One of these sits on each end of a motor's stator pack, insulates the coils from it and guides the wire; 40,000 are needed a year. Measured from the pack's end face, the pack has twelve teeth 5.4 mm wide between radii 24.8 and 33.2, whose wider tips reach in to a 46 mm bore and leave slot openings of 2.8 mm, and 2 mm holes at radius 34.4, at 90, 210 and 330 degrees; a rotor of 44.5 mm diameter turns inside. At the end without pins a 73.4 mm bore surrounds the piece; at the pin end an insulating cup does, 72.5 mm inside at the pack and 72.2 mm at its top, which keeps the live pins from the housing. Each tooth gets 68 turns of 0.56 mm wire, piled 2.9 mm thick at the inner end and 5 mm at the outer. At one end of the motor, twelve terminal pins, 1 mm across their corners, stand at radius 34.4 behind the teeth and carry a circuit board 10 mm above the pack, at 310 V and up to 135 °C.

The piece must insulate at 135 °C, resist flame and grip pins, so it is moulded in PBT-GF30 V0. One shape serves both ends, which saves a mould; at one end the pin holes stay empty.

A 2 mm floor covers the pack, and each tooth gets a rounded saddle 1 mm high, so the wire does not bend over a sharp edge. The turns then reach 2 + 1 + 2.9 = 5.9 mm at the inner end and 8 mm at the outer. The inner flange is 6.5 mm high and the outer wall 10 mm, so both stand above the wire, except at the wall's notches, and the wall's top carries the board.

The pin holes are 0.9 mm, so only the pins' corners bite. Notches round them, down to 6.5 mm, leave room to wrap the wire ends. There the wall ends 1.5 mm below the top of the outer turns, but each notch is only 3.1 mm wide, and the wall on both sides of it holds them. Three pegs of 1.84 mm locate the former. It is 71.6 mm across, 0.9 mm clear of the bore all round at the end without pins, and 0.4 mm clear of the cup at the other. The notches are open outward, so the live pins need that cup.

CAD program (CadQuery, mm):

```python
"""Coil former 80. One on each end of the stack: a saddle on each tooth, between an inner flange and the outer wall that holds the pins."""

from math import cos, radians, sin, tan
import cadquery as cq

DRAFT_MOULD = 1
SLOTS = 12
PEGS, PEG_ANGLE, PEG_LENGTH, PIN_BITE = 3, 90, 2.5, 0.1
SLOT_FILLET = 0.35
RING_BOARD = 1.2
PIN_PROUD = 0.6


def polar(radius, angle):
    return radius * cos(radians(angle)), radius * sin(radians(angle))


# Stator
stator_bore, tooth, tip, slot_opening = 46, 5.4, 0.8, 2.8
shoe_r, yoke_r = 24.8, 33.2
pin_r, pin_d, peg_d = 34.4, 1, 2
pin_length = 8.5
former_d, former_t, saddle = 71.6, 2, 1
former_height, former_notch, former_flange = 10, 6.5, 6.5
wire_d = 0.56

# What follows from them
pin_z = former_height + RING_BOARD + PIN_PROUD - pin_length  # from the end of the stack
inside = stator_bore / 2 + 0.1


def slot_corners():
    """Half a slot that lies along +x: the tooth's tip, its neck, its root, and the slot's back."""
    half = radians(180 / SLOTS)
    neck, root = (
        (r * cos(half) + tooth / 2 * sin(half), r * sin(half) - tooth / 2 * cos(half))
        for r in (shoe_r, yoke_r)
    )
    return [(stator_bore / 2 + tip, slot_opening / 2), neck, root, (yoke_r / cos(half), 0)]


def slot_room():
    corners = slot_corners()
    points = [(x, -y) for x, y in corners] + corners[-2::-1]
    return cq.Sketch().polygon(points + points[:1]).vertices("not <X").fillet(SLOT_FILLET).reset()


def tooth_polygon(flat_r):
    """Corners of a polygon with a flat across each tooth."""
    half = 180 / SLOTS
    return [polar(flat_r / cos(radians(half)), (2 * k + 1) * half) for k in range(SLOTS)]


# Base plate, open at the bore and at the slots
slot = (
    cq.Workplane("XY")
    .placeSketch(slot_room())
    .extrude(former_t)
    .union(
        cq.Workplane("XY", origin=(stator_bore / 2, 0, 0))
        .rect(2 * (shoe_r - stator_bore / 2), 1.7 * slot_opening)
        .extrude(former_t)
    )
)
plate = (
    cq.Workplane("XY")
    .circle(former_d / 2)
    .extrude(former_t)
    .cut(cq.Workplane("XY").polyline(tooth_polygon(inside)).close().extrude(former_t))
    .cut(cq.Workplane("XY").polarArray(0, 180 / SLOTS, 360, SLOTS).eachpoint(slot.val()))
)

# Outer wall
wall = (
    cq.Workplane("XY", origin=(0, 0, former_t))
    .circle(former_d / 2)
    .extrude(former_height - former_t, taper=DRAFT_MOULD)
    .cut(
        cq.Workplane("XY", origin=(0, 0, former_t))
        .polyline(tooth_polygon(yoke_r))
        .close()
        .workplane(offset=former_height)
        .polyline(tooth_polygon(yoke_r + former_height * tan(radians(DRAFT_MOULD))))
        .close()
        .loft(ruled=True)
    )
)

# Saddle and inner flange of one tooth
bobbin = (
    cq.Workplane("YZ", origin=(shoe_r - 0.5, 0, former_t))
    .rect(tooth, 2 * saddle)
    .extrude(yoke_r - shoe_r + 1)
    .edges("|X")
    .fillet(saddle - 0.1)
    .union(
        cq.Workplane("XY", origin=((inside + shoe_r) / 2, 0, former_t))
        .rect(shoe_r - inside, tooth + 0.2)
        .extrude(former_flange - former_t, taper=DRAFT_MOULD)
    )
)

# Notches for the wire, and holes for the pins
notches = (
    cq.Workplane("XY", origin=(0, 0, former_notch))
    .polarArray(pin_r, 0, 360, SLOTS)
    .rect(8, pin_d + 2 * wire_d + 1)
    .extrude(former_height, taper=-DRAFT_MOULD)
)
pin_holes = (
    cq.Workplane("XY", origin=(0, 0, pin_z))
    .polarArray(pin_r, 0, 360, SLOTS)
    .circle((pin_d - PIN_BITE) / 2)
    .extrude(former_height)
)

pegs = (
    cq.Workplane("XY")
    .polarArray(pin_r, PEG_ANGLE, 360, PEGS)
    .circle(peg_d / 2 - 0.08)
    .extrude(-PEG_LENGTH)
)

former = (
    plate.union(wall)
    .union(cq.Workplane("XY").polarArray(0, 0, 360, SLOTS).eachpoint(bobbin.val()))
    .cut(notches)
    .cut(pin_holes)
    .union(pegs)
)

result = former
```
